A piece is needed between a cam drive's wheel and the table top it turns: 400 Nm, 3.3 kN downwards, ten a year. Zero is the wheel's top face; the table's underside lies 41 mm above.

- Wheel: 90 mm bore, eight M10 threads on a 150 mm circle from 0 degrees, two 10 mm dowels on 136 mm at 67.5 and 247.5 degrees.
- Bearing ring, bore 240 mm, standing 0.05 mm above zero until the screws draw it down: to be clamped.
- A lip seal, 250 x 280 x 15 mm, runs on this piece. Its retainer, 340 mm across, stands 20 mm high.
- Eight stud nuts, 24 mm across flats, lie below, at 22.5 degrees and every 45 on. Their eccentric studs turn in holes on a 99 mm radius, which puts a nut up to 1 mm off. They need a 24 mm socket from above, at most 33 mm across outside, and 35 mm caps against oil.
- Table: 120 mm bore, eight M12 screws on 270 mm from 22.5 degrees, two 12 mm dowels at 0 and 180.
- A fixed 52 mm post passes through, with a seal of 52 x 72 x 8 mm.

Two pilots and two seals share one axis, which makes this a turned piece. C45 gives the seal a sound ground track.

The hub is 250 mm across: it overlaps the bearing ring by 5 mm all round, and the outer seal runs on it. At 23 mm up it widens to a 296 mm disc, 3 mm clear of the retainer. The disc is 18 mm thick, one and a half diameters of thread for the M12 screws.

Below, an 89.9 mm spigot enters the wheel; above, a 119.9 mm pilot, 8 mm high, centres the table. The post's seal sits in a 72 mm recess inside that pilot, over a 60 mm bore.

Eight 35 mm ways go right through, chamfered for the caps, and leave 8.5 mm of wall to the seal's track. The M10 heads are sunk 10.5 mm, under the table. Dowel holes are finished together with each neighbour.

The model, in CadQuery:

```python
"""Output flange."""

import math
import cadquery as cq

CLEAR = {3: 3.4, 4: 4.5, 5: 5.5, 6: 6.6, 8: 9, 10: 11, 12: 13.5}
COUNTERBORE = {5: (10, 5.5), 6: (11, 6.5), 8: (14, 8.5), 10: (18, 10.5)}
LEAD_IN = 1
DOWEL_GRIP = 0.02  # the hole that keeps an m6 dowel is reamed so much under size


def polar(radius, angle):
    return (radius * math.cos(math.radians(angle)), radius * math.sin(math.radians(angle)))


def bolt_circle(diameter, count, start=0):
    return [polar(diameter / 2, start + 360 * k / count) for k in range(count)]


DIAL_T = 30
DIAL_Z = 940
PILOT_D, PILOT_H, DIAL_CIRCLE = 120, 8, 270
DIAL_SCREWS, DIAL_DOWELS = bolt_circle(DIAL_CIRCLE, 8, 22.5), bolt_circle(DIAL_CIRCLE, 2)
FOLLOWERS = 8
FOLLOWER_R = 100
ECCENTRIC = 1
RING_H = 25
RING_Z = 844
WHEEL_BORE = 90
WHEEL_SCREWS = bolt_circle(150, 8)
WHEEL_DOWELS = bolt_circle(136, 2, 67.5)
STUD_ANGLES = [360 * (k + 0.5) / FOLLOWERS for k in range(FOLLOWERS)]
STUD_HOLES = [polar(FOLLOWER_R - ECCENTRIC, a) for a in STUD_ANGLES]
STUD_WAY_D = 35
FLANGE_Z, FLANGE_D, FLANGE_T, FLANGE_HUB_D = RING_Z + RING_H, 296, 18, 250
FLANGE_H = DIAL_Z - DIAL_T - FLANGE_Z
INNER_SEAL = (52, 72, 8)
PILOT_PLAY = 0.1  # off both of the flange's pilots, which centre wheel and dial for their dowels
FLANGE_SPIGOT_D, FLANGE_SPIGOT_H, FLANGE_BORE = WHEEL_BORE - PILOT_PLAY, 6, 60
FLANGE_PROFILE = [(FLANGE_BORE / 2, -FLANGE_SPIGOT_H, 0.5), (FLANGE_SPIGOT_D / 2, -FLANGE_SPIGOT_H, LEAD_IN), (FLANGE_SPIGOT_D / 2, 0),
                  (FLANGE_HUB_D / 2, 0, LEAD_IN), (FLANGE_HUB_D / 2, FLANGE_H - FLANGE_T), (FLANGE_D / 2, FLANGE_H - FLANGE_T, 0.5),
                  (FLANGE_D / 2, FLANGE_H, 0.5), ((PILOT_D - PILOT_PLAY) / 2, FLANGE_H), ((PILOT_D - PILOT_PLAY) / 2, FLANGE_H + PILOT_H, LEAD_IN),
                  (INNER_SEAL[1] / 2, FLANGE_H + PILOT_H, LEAD_IN), (INNER_SEAL[1] / 2, FLANGE_H - 2), (FLANGE_BORE / 2, FLANGE_H - 2)]


def eased(points):
    """An outline in which each corner (a, b, size) is chamfered."""
    out = []
    for before, point, after in zip(points[-1:] + points, points, points[1:] + points[:1]):
        if len(point) == 2:
            out.append(point)
            continue
        corner = cq.Vector(point[:2])
        out += [(corner + (cq.Vector(other[:2]) - corner).normalized() * point[2]).toTuple()[:2] for other in (before, after)]
    return out


result = (
    cq.Workplane("XZ")
    .polyline(eased(FLANGE_PROFILE))
    .close()
    .revolve(360, (0, 0, 0), (0, 1, 0))
    .copyWorkplane(cq.Workplane("XY", origin=(0, 0, FLANGE_H)))
    .pushPoints(WHEEL_SCREWS)
    .cboreHole(CLEAR[10], *COUNTERBORE[10])
    .pushPoints(WHEEL_DOWELS)
    .hole(10)
    .pushPoints(STUD_HOLES)
    .cskHole(STUD_WAY_D, STUD_WAY_D + 2 * LEAD_IN, 90)
    .pushPoints(DIAL_SCREWS)
    .hole(12)
    .pushPoints(DIAL_DOWELS)
    .hole(12 - DOWEL_GRIP)
)
```
